The rotor core of a ten-pole motor carries the magnets' flux and turns the shaft.
- Datum: the shaft's axis.
- Shaft seat: a straight knurl, 10.04 mm across its crests, with one keyway 3 mm wide whose floor lies 4.3 mm from the axis.
- Magnets: two rows of ten, with an inner radius of 7.88 mm including 0.03 mm of glue. Neighbours in a row stand 0.7 mm apart, and something must place them there.
- The rows are offset by 3° against cogging. Each row sits on its own 12 mm of core, and both use the same keyway.
- Peak torque is 0.96 N m at up to 3000 rpm.
- The core is built up from thin sheets, 960,000 a year, so a second shape would mean a second tool.

At 960,000 a year the sheet is stamped in a progressive die from 0.5 mm M400-50A with bonding varnish. Twenty-four make a 12 mm pack.

The offset comes free. The key stands 1.5° off the middle of a rib, so a pack turned over has its magnets 3° from the first. One tool makes both rows.

The core is 15.7 mm across. Ten ribs, 0.6 mm wide and 0.4 mm high, place the magnets with 0.05 mm a side. They are low, so they stay well below the magnets' outer face.

The 10 mm bore presses on the seat's knurl, whose crests bite 0.02 mm a side. The key is 2.97 mm wide, and its flat sides bear over about 0.25 mm. Peak torque puts 0.96 / 0.0046 = 209 N on 24 x 0.25 = 6 mm², or 35 MPa, even if the press fit carries nothing.

CAD program (CadQuery, mm):

```python
"""Rotor lamination. The key stands half the rows' offset from the ribs, so the second pack, turned over, is offset by the whole."""

import cadquery as cq

SHEET_T = 0.5
CORE_BORE = 10
CORE_D = 15.7
CORE_KEY_W = 3
CORE_KEY_H = 0.6
CORE_KEY_PLAY = 0.03
POLES, ROW_OFFSET = 10, 3
RIB_W, RIB_H = 0.6, 0.4

ribs = (
    cq.Workplane("XY")
    .polarArray(CORE_D / 2, 180 / POLES + ROW_OFFSET / 2, 360, POLES)
    .rect(2 * RIB_H, RIB_W)
    .extrude(SHEET_T)
    .edges("|Z")
    .fillet(SHEET_T / 2)
)

key = (
    cq.Workplane("XY")
    .center(0, CORE_BORE / 2)
    .rect(CORE_KEY_W - CORE_KEY_PLAY, 2 * CORE_KEY_H)
    .extrude(SHEET_T)
    .edges("|Z")
    .fillet(SHEET_T / 4)
)

lamination = (
    cq.Workplane("XY")
    .circle(CORE_D / 2)
    .circle(CORE_BORE / 2)
    .extrude(SHEET_T)
    .union(ribs)
    .union(key)
)

result = lamination
```
